This block is the head of a hand-pushed soil penetrometer: it holds oil at up to 74 bar between two plungers and carries every other part. Measured down from its top face, an M16 x 1 adjusting screw with a Ø13.72 plunger enters from above, and a piston of 1.5 cm² works below it. An R 1/4 gauge stem enters the back at 30 mm, ending 15 mm from the axis, and an M5 bleed screw with a 4 mm ball sits opposite. At 23 mm, two opposed M12 x 1 studs reach 11.5 mm into the block; each clamps a strap end, 30 x 2.5 mm, whose outer faces must lie 50.8 mm apart. From below comes an M20 x 1.5 insert, 26 mm deep, with its end face 82 mm under the top. Each stud joint carries 60 N m and 556 N. The head is carried by hand in wet weather; 500 are needed a year.

The strap ends must lie flush with two parallel sides 50.8 mm apart, and hexagon bar of that size has them already. I use 6061-T6 for low mass, anodised against the wet with bore and threads masked. Casting would risk pores at 74 bar.

The front and back corners are milled to 49 mm across, giving flat faces for the holes of gauge and bleed screw, which share one Ø2.5 cross drilling. The bore is reamed to Ø13.8, or 1.5 cm², and opens to Ø15 over 1.8 mm at both ends so that O-rings enter uncut.

The strap recesses are 2.5 mm deep, 30.8 mm high and open at both ends, so a cutter runs straight through. The stud holes are flat-bottomed and stop 1.5 mm from the bore. As an Ø11 plate that wall sees 0.75 x 7.4 x 5.5² / 1.5² = 75 MPa, well within the alloy.

The lower part tapers at 13° to Ø31, which sheds mass and still leaves 5.5 mm of wall around the insert's thread.

The model, in FreeCAD:

```python
"""Body. Its top lies on z = 0; the gauge is on +x and the handles are on the y axis."""

from math import cos, radians, sin, tan
import FreeCAD as App
import Part
from FreeCAD import Vector

DRILL_POINT = 118
PORT_THREAD, PORT_CORE = 13.16, 11.5
ZERO_THREAD, ZERO_CORE = 16, 15
HANDLE_THREAD, HANDLE_CORE = 12, 11
INSERT_THREAD, INSERT_CORE = 20, 18.5
BLEED_THREAD, BLEED_CORE = 5, 4.2
BODY_HEX = 50.8
BODY_FLATS = 49  # across the two milled corners
BODY_L = 108
CROWN_D, CROWN_ANGLE = 49, 20  # the chamfer round the top
FOOT_D, TAPER_ANGLE = 31, 13
BORE = 13.8  # 1.5 cm2, like the cone
LEAD_IN, LEAD_L = 15, 1.8  # for the O-rings, at both ends of the bore
MOUTH = 0.5  # countersink beyond a thread
ZERO_TAP, ZERO_DRILL = 12.5, 14
INSERT_TAP, INSERT_DEPTH = 23.5, 26
HANDLE_LEVEL, PORT_LEVEL = 23, 30
HANDLE_TAP, HANDLE_DRILL = 13, 14.5  # leaves 1.5 mm of wall to the oil
PORT_TAP, PORT_DRILL = 14, 16  # 11 of full thread
BLEED_TAP = 9.5
BLEED_DRILL = 11
PASSAGE = 2.5
RECESS_PLAY = 0.8  # beside the guard
GUARD_T = 2.5
GUARD_W = 30
SEAT = BODY_HEX / 2 - GUARD_T  # floor of the recesses
CORNER_R = BODY_HEX / 2 / cos(radians(30))
CROWN_H = (CORNER_R - CROWN_D / 2) * tan(radians(CROWN_ANGLE))
TAPER_L = (CORNER_R - FOOT_D / 2) / tan(radians(TAPER_ANGLE))


def drill_point(d):
    return d / 2 / tan(radians(DRILL_POINT / 2))


def turned(profile):
    """A solid of revolution about the z axis, from (radius, z) points."""
    points = [Vector(r, 0, z) for r, z in profile]
    face = Part.Face(Part.makePolygon(points + points[:1]))
    return face.revolve(Vector(0, 0, 0), Vector(0, 0, 1), 360)


def tapped(thread, core, tap, drill, point=0, mouth=MOUTH):
    """A countersunk tapped hole, sunk from z = 0."""
    return turned([(0, 0), (thread / 2 + mouth, 0), (thread / 2, -mouth), (thread / 2, -tap), (core / 2, -tap),
                   (core / 2, -drill), (0, -drill - point)])


def facing(origin, normal):
    """The matrix that takes the origin to a point and the z axis to a normal."""
    return App.Placement(origin, App.Rotation(Vector(0, 0, 1), normal)).toMatrix()


corners = [Vector(CORNER_R * cos(radians(a)), CORNER_R * sin(radians(a)), 0) for a in range(0, 360, 60)]
body = Part.Face(Part.makePolygon(corners + corners[:1])).extrude(Vector(0, 0, -BODY_L))
body = body.common(Part.makeBox(BODY_FLATS, 2 * BODY_HEX, 2 * BODY_L, Vector(-BODY_FLATS / 2, -BODY_HEX, -BODY_L)))

# crown and taper
envelope = turned([(0, 0), (CROWN_D / 2, 0), (CORNER_R, -CROWN_H), (CORNER_R, TAPER_L - BODY_L),
                   (FOOT_D / 2, -BODY_L), (0, -BODY_L)])
body = body.common(envelope)

# oil bore, with the zero screw's thread above and the insert's below
bottom = facing(Vector(0, 0, -BODY_L), Vector(0, 0, -1))
body = body.cut(Part.makeCylinder(BORE / 2, BODY_L, Vector(0, 0, -BODY_L)))
body = body.cut(tapped(ZERO_THREAD, ZERO_CORE, ZERO_TAP, ZERO_DRILL))
body = body.cut(tapped(INSERT_THREAD, INSERT_CORE, INSERT_TAP, INSERT_DEPTH).transformed(bottom))
body = body.cut(Part.makeCone(LEAD_IN / 2, BORE / 2, LEAD_L, Vector(0, 0, -ZERO_DRILL), Vector(0, 0, -1)))
body = body.cut(Part.makeCone(LEAD_IN / 2, BORE / 2, LEAD_L, Vector(0, 0, INSERT_DEPTH - BODY_L), Vector(0, 0, 1)))

# recesses for the guard's ends, and blind holes for the handles
recess_w = GUARD_W + RECESS_PLAY
for side in (1, -1):
    seat = facing(Vector(0, side * SEAT, -HANDLE_LEVEL), Vector(0, side, 0))
    recess = Part.makeBox(BODY_HEX, recess_w, GUARD_T, Vector(-BODY_HEX / 2, -recess_w / 2, 0))
    body = body.cut(recess.transformed(seat))
    body = body.cut(tapped(HANDLE_THREAD, HANDLE_CORE, HANDLE_TAP, HANDLE_DRILL).transformed(seat))

# gauge port, Rp 1/4, and bleed screw, on one cross drilling
port = facing(Vector(BODY_FLATS / 2, 0, -PORT_LEVEL), Vector(1, 0, 0))
bleed = facing(Vector(-BODY_FLATS / 2, 0, -PORT_LEVEL), Vector(-1, 0, 0))
body = body.cut(tapped(PORT_THREAD, PORT_CORE, PORT_TAP, PORT_DRILL).transformed(port))
body = body.cut(Part.makeCylinder(PASSAGE / 2, BODY_FLATS, Vector(-BODY_FLATS / 2, 0, -PORT_LEVEL), Vector(1, 0, 0)))
body = body.cut(tapped(BLEED_THREAD, BLEED_CORE, BLEED_TAP, BLEED_DRILL, drill_point(BLEED_CORE)).transformed(bleed))

result = body.removeSplitter()
Part.show(result)
```
